On a pallet truck's lifting fork frame, this part stiffens the upright heel plate above each fork's outer wall and holds one end of a 25 mm rocker shaft. Measure x forward from the fork face, z from the floor and y from the truck's middle: the plate's front face is at x = 12 and reaches from z = 15 to 565, the fork's outside is at y = 275, and the shaft lies at x = 40, z = 100, with an inner support ending at y = 243 and a circlip at y = 275.8. A cross beam at z = 143 to 163 is welded to the inner side, and a 20 mm reamer must pass at x = 39, z = 450 after welding. A fixed bulkhead stands at x = 66, and above z = 438 a sheet cover at x = 62.5. The shaft loads the part with up to 30 kN along x; 400 are needed a year.

The part is a flat plate on edge, so it is laser-cut from 12 mm S355, which welds well and needs no tool at 400 a year. Its outer face lies flush with the fork's wall.

It stands 50 mm proud of the heel plate over the shaft and the beam, to x = 62, which leaves 4 mm to the bulkhead. Higher up it leans back to x = 58 at z = 462 to clear the sheet cover, and then runs down to 16 mm depth at its top, z = 540.

Between its lead-ins the shaft's eye presses with 30,000 / (25 × 11) = 109 MPa. It is reamed in line with the other supports after welding, because the heat would pull a finished bore out of line, and has a 0.5 mm lead-in on both faces. A 24 mm hole at z = 450 lets the 20 mm reamer through to the eyes further in.

The part in FreeCAD (millimetres):

```python
"""Heel rib. Stands in line with a fork's outer wall, and holds the rocker shaft.

x and z are the truck's; y counts from the plate's own middle, which stands 269 from the truck's."""

import math
import FreeCAD as App
import Part
from FreeCAD import Vector

SIDES = (-1, 1)
FORK_H = 75
FORK_TOP = 90
HEEL_T = 12
RIB_TOP = 540
RIB_BROW_X = 58
BEAM_Z = 143
ROCKER_X, ROCKER_Z = 40, 100
LUG_X = 39
LUG_T = 12
LUG_R = 22
LEAD_IN = 0.5
LINK_Z = 450
RIB_WAY_D = 24
ROCKER_SHAFT_D = 25
Y = Vector(0, 1, 0)


def outline(y, *points):
    """A face at y through (x, z) or (x, z, corner radius)."""
    stops = []
    for before, here, after in zip(points[-1:] + points[:-1], points, points[1:] + points[:1]):
        p = Vector(here[0], y, here[1])
        if len(here) > 2:
            a = (Vector(before[0], y, before[1]) - p).normalize()
            b = (Vector(after[0], y, after[1]) - p).normalize()
            half = a.getAngle(b) / 2
            leg = here[2] / math.tan(half)
            middle = p + (a + b).normalize() * (here[2] / math.sin(half) - here[2])
            stops.append((p + a * leg, middle, p + b * leg))
        else:
            stops.append((p, None, p))
    edges = []
    for (start, middle, end), following in zip(stops, stops[1:] + stops[:1]):
        if middle is not None:
            edges.append(Part.Arc(start, middle, end).toShape())
        edges.append(Part.LineSegment(end, following[0]).toShape())
    return Part.Face(Part.Wire(edges))


def holes(shape, d, points, way, depth):
    """Cuts round holes that start at the points."""
    for p in points:
        shape = shape.cut(Part.makeCylinder(d / 2, depth, Vector(*p), way))
    return shape


def eyes(shape, d, points, thickness):
    """Reamed holes at (x, z) through a plate that lies about y = 0, with a lead-in at both ends."""
    shape = holes(shape, d, [(x, -thickness / 2, z) for x, z in points], Y, thickness)
    for x, z in points:
        for s in SIDES:
            shape = shape.cut(Part.makeCone(d / 2 + LEAD_IN, d / 2, LEAD_IN,
                                            Vector(x, s * thickness / 2, z), Y * -s))
    return shape


low, nose = FORK_TOP - FORK_H, ROCKER_X + LUG_R
rib = outline(-LUG_T / 2,
              (HEEL_T, low), (ROCKER_X, low, 6), (nose, ROCKER_Z - 30, 30), (nose, BEAM_Z + 60),
              (RIB_BROW_X, LINK_Z + RIB_WAY_D / 2, 30), (HEEL_T + 16, RIB_TOP, 6), (HEEL_T, RIB_TOP)).extrude(Y * LUG_T)
rib = eyes(rib, ROCKER_SHAFT_D, [(ROCKER_X, ROCKER_Z)], LUG_T)
rib = holes(rib, RIB_WAY_D, [(LUG_X, -LUG_T / 2, LINK_Z)], Y, LUG_T)

result = rib
Part.show(result)
```
